Four of these hang a drone's pump and spraying head from its stand. Each joins a flat plate to a round tube of 12 mm diameter that runs above it, the tube's axis 8 mm over the plate's top face. The plate is 3 mm thick and has two 3.4 mm holes, 10.5 mm either side of the tube's axis.

The joint must grip the tube so that the plate can't creep along it, yet slide freely until it is tightened, because the plate's position is set at assembly. Everything must be tightened from under the plate; a tank above blocks the way.

The head weighs 1.2 kg. Take half of it on one joint and three times its weight on landing: 18 N. The tube is thin-walled and anodised, so don't mark it. Outdoors, wet, with vibration. We need 200 a year.

One pair of screws should both hold the plate and grip the tube. A slit collar on a foot does that. PA12 is soft enough not to mark the anodising and flexes at the slit, and sintering gives the shape without tooling.

The collar is 10 mm long with a bore of 12.4 mm, so it slides until it is tightened. The foot is 30 mm wide and lies 8 mm under the tube's axis, flat on the plate.

On one side a 2 mm slit runs from the bore out through the lug. The M3 screw from below passes freely through the lower part and pulls on a metal insert in the upper 4.5 mm, which closes the collar. Taking up 0.4 mm of play shortens the girth by 1.3 mm, so 2 mm is enough. The other lug is solid, and its screw draws the foot to the plate. Both inserts sit in 4 mm holes from above, so tightening seats them deeper.

CAD program (CadQuery, mm):

```python
"""Saddle."""

import cadquery as cq

CLEAR = {3: 3.4, 4: 4.5}
LEAD = 0.4  # lead-in of seats and sockets
PRINT_PLAY = 0.4  # of a sintered piece on its tube: it slides there as printed, until it is clamped
BRACE_D = 12
SADDLE_D, SADDLE_LUG, SADDLE_SLIT = 16, 1.5, (-5, -3)
SADDLE_HOLES = 10.5


def make_saddle():
    """A slit collar on the tube, whose axis is x; the plate's screw on the slit side draws it shut."""
    foot = -SADDLE_D / 2
    end = cq.Workplane("YZ", origin=(-5, 0, 0))
    slab = cq.Workplane(origin=(0, 0, foot)).box(
        10, 2 * (SADDLE_HOLES + 4.5), SADDLE_LUG - foot, centered=(True, True, False)
    )
    slit = cq.Workplane(origin=(0, 0, SADDLE_SLIT[0])).box(
        12, SADDLE_D, SADDLE_SLIT[1] - SADDLE_SLIT[0], centered=(True, False, False)
    )
    return (
        end.circle((SADDLE_D - 0.2) / 2)
        .extrude(10)
        .union(slab)
        .cut(end.circle((BRACE_D + PRINT_PLAY) / 2).extrude(10))
        .faces("<X")
        .edges("%CIRCLE")
        .edges(cq.selectors.RadiusNthSelector(0))
        .chamfer(LEAD)
        .cut(slit)
        .copyWorkplane(cq.Workplane("XY", origin=(0, 0, SADDLE_LUG)))
        .pushPoints([(0, -SADDLE_HOLES), (0, SADDLE_HOLES)])
        .cboreHole(CLEAR[3], 4, 4)
    )


result = make_saddle()
```
